Behind the clear dome of an underwater vehicle, a small board camera tilts up and down. This part holds the camera's board on its cradle and hides the board's bright face, which would mirror in the dome. The board is 32 mm square, with four holes on a 28 mm square for 2.2 mm screws that go on into the cradle. A lens holder 17 mm square stands 5.3 mm above the board at its centre. The board's front face is 5 mm ahead of the tilt axis, and everything that turns must stay within a sphere of 29.5 mm radius centred 2 mm ahead of that axis. The space is dry and the camera weighs only grams; 50 a year.

Almost no load acts here, so a flat frame will do: black PETG, printed lying flat, 2 mm thick. That spreads the pressure of four small screws along the board's edge.

At 34 mm square it covers the board by 1 mm all round. The window is 17.4 mm, which leaves 0.2 mm a side round the lens holder and little of the board in sight. Its corners are sharp and clear the holder's square ones by 0.28 mm. Rounded to only 1 mm, they would cut 0.13 mm into them, and the plate would not pass over the holder. The holder still stands 3.3 mm proud, so the lens can be turned to focus.

The corners are rounded to 3 mm. They then reach 22.8 mm from the centre, 7 mm ahead of the tilt axis, or about 24 from the axis itself. Even with the sphere's 2 mm offset against them, they keep more than 3 mm off the dome. The screw holes are 2.6 mm, so the screws bite only in the cradle.

The model, in build123d:

```python
"""Camera plate. z runs forward from its back, which lies on the board's front face, 5 mm ahead of the tilt axis."""

from build123d import *

TOP = (Align.CENTER, Align.CENTER, Align.MAX)
SIDES = (1, -1)  # both ways from the middle
CLEAR = {2: 2.4, 2.2: 2.6, 2.5: 2.9, 2.9: 3.4, 3: 3.4, 4: 4.5, 5: 5.5, 6: 6.6, 12: 13.5}
PRINT_PLAY = 0.2
CAMERA_PITCH = 28
CAMERA_PLATE = 34
CAMERA_PLATE_T = 2
HOLDER_W = 17


def bore(places, d, depth):
    """Round holes down the z of each place."""
    with Locations(*places):
        Cylinder(d / 2, depth, align=TOP, mode=Mode.SUBTRACT)


def on_face(spots, z, way=1):
    """Places on a face across z, looking out of it."""
    return [Pos(x, y, z) * Rot(0 if way > 0 else 180, 0, 0) for x, y in spots]


CAMERA_SPOTS = [(x * CAMERA_PITCH / 2, y * CAMERA_PITCH / 2) for x in SIDES for y in SIDES]

with BuildPart() as plate:
    with BuildSketch():
        RectangleRounded(CAMERA_PLATE, CAMERA_PLATE, 3)
        Rectangle(HOLDER_W + 2 * PRINT_PLAY, HOLDER_W + 2 * PRINT_PLAY, mode=Mode.SUBTRACT)  # sharp corners, to pass over the square lens holder
    extrude(amount=CAMERA_PLATE_T)
    bore(on_face(CAMERA_SPOTS, CAMERA_PLATE_T), CLEAR[2.2], CAMERA_PLATE_T)

result = plate.part
```
